A knee's bending angle is read by a magnetic sensor on a small circuit board, which faces the end of the hollow steel knee shaft. This part holds a round magnet, 6 mm across and 2.5 mm thick, on the axis of that shaft, whose bore is 7 mm and outside diameter 12 mm; with the shaft's end face as datum, the board's face lies 3 mm further out. The steel must not draw off much of the magnet's field, the shaft turns at up to 400°/s with hardly any load on this part, and 1,000 are made a year.

Steel round the magnet would short its field, so the holder has to be non-magnetic and lift the magnet out of the bore. Brass C360 does the first and turns quickly, which suits so small a part.

A flange 9 mm across and 1.2 mm thick rests on the shaft's end and fixes the height. The magnet lies flush with the flange's outer face, so nearly half of its thickness stands outside the steel, and 1.8 mm remain to the board for the sensor chip. I expect about 40 mT at the chip, still to be measured.

The spigot is 6.94 mm across and 6.8 mm long. It centres the cup in the 7 mm bore and leaves a thin film for adhesive. The pocket is 6.1 mm wide and 2.5 mm deep, which leaves a wall of 0.42 mm inside the spigot. That is enough, because nothing pulls on it. Spigot, flange and pocket are all turned.

The model, in CadQuery:

```python
"""Magnet cup. z = 0 is the spigot's inner end and z points out to the board; the shaft's end face lies at z = 6.8."""

import cadquery as cq

SHAFT_BORE = 7
MAGNET_SEAT_D = 6.1
MAGNET_T = 2.5
MAGNET_PROUD = 1.2
CUP_L = 8
CUP_FLANGE_D = 9
EDGE = 0.15

spigot = (
    cq.Workplane("XY")
    .circle((SHAFT_BORE - 0.06) / 2)
    .extrude(CUP_L - MAGNET_PROUD)
    .faces("<Z")
    .edges()
    .chamfer(EDGE)
)

flange = (
    cq.Workplane("XY", origin=(0, 0, CUP_L - MAGNET_PROUD))
    .circle(CUP_FLANGE_D / 2)
    .extrude(MAGNET_PROUD)
    .edges("%CIRCLE")
    .chamfer(EDGE)
)

cup = spigot.union(flange).faces(">Z").workplane(origin=(0, 0, CUP_L)).hole(MAGNET_SEAT_D, MAGNET_T)

result = cup
```
